- Bearing between the fixed column of a ball launcher and the turret that swings on it. Balls of 40 to 40.6 mm pass up through its middle.
- Datum: swing axis, z = 0 on the column's top face, y forward.
- Column, in two halves that close sideways: 45.9 mm holes in the top wall and in a shelf from z = −17.7 to −15.7. A keyway 4.1 mm wide reaches y = −27, from z = −20 to −14.
- Turret, also in two halves: underside at z = 1.5, with 46.2 mm holes there and in a shelf from z = 27.6 to 29.6.
- The ball way below ends at z = −20.5. The one above begins at z = 32.5.
- A fixed steel arm stands behind, no nearer than y = −26.
- It swings 17° each way, up to 20 times a minute, carrying 7.4 N down and about 5 N sideways, and must not lift off.
- No grease near the balls. 20,000 a year.

It has to slide dry and let balls through, so it is a thin acetal sleeve, moulded, 52 mm long. The bore is 42 mm in the middle, 1.4 mm more than the largest ball, and opens to 42.5 mm toward both ends. That taper lets two cores draw, and the flared lower mouth catches no ball. With 45.8 mm outside, the wall is 1.9 mm.

Both neighbours come in halves, so the sleeve can have flanges that no one-piece housing would pass. A 1.5 mm flange fills the gap between column and turret and takes the weight: 7.4 N on 194 mm² is next to nothing. A lip at each end, 48.8 mm across, sits behind a shelf with 0.3 to 0.4 mm of play, so the turret cannot be lifted off.

A key, 4 mm wide, holds the sleeve in the column. All the sliding is then on the turret's side, where the holes are 0.4 mm larger than the sleeve.

CAD program (CadQuery, mm):

```python
"""Journal. Here z is counted from the table: the column's top face, the datum, lies at z = 164."""

import cadquery as cq

SEAM, SEAM_GAP = 164, 1.5
JOURNAL_BORE, JOURNAL_D, JOURNAL_RIM, JOURNAL_Z, JOURNAL_TOP, JOURNAL_LIP = 42, 45.8, 48.8, 144, 196, 2

# A sleeve that the balls pass through
r, rim, low, high = JOURNAL_D / 2, JOURNAL_RIM / 2, JOURNAL_Z + JOURNAL_LIP, JOURNAL_TOP - JOURNAL_LIP
mouth = JOURNAL_BORE / 2 + 0.25
journal = (
    cq.Workplane("XZ")
    .polyline([
        (mouth + 1, JOURNAL_Z), (rim, JOURNAL_Z), (rim, low), (r, low),
        (r, SEAM), (rim, SEAM), (rim, SEAM + SEAM_GAP), (r, SEAM + SEAM_GAP),
        (r, high), (rim, high), (rim, JOURNAL_TOP),
        (mouth + 0.5, JOURNAL_TOP), (mouth, JOURNAL_TOP - 1),
        (JOURNAL_BORE / 2, (JOURNAL_Z + JOURNAL_TOP) / 2), (mouth, JOURNAL_Z + 2),
    ])
    .close()
    .revolve(360, (0, 0, 0), (0, 1, 0))
)

# key against turning
key = cq.Workplane("XY", origin=(0, -25, JOURNAL_Z)).box(4, 25 - r + 0.6, 5, centered=(True, False, False))

result = journal.union(key)
```
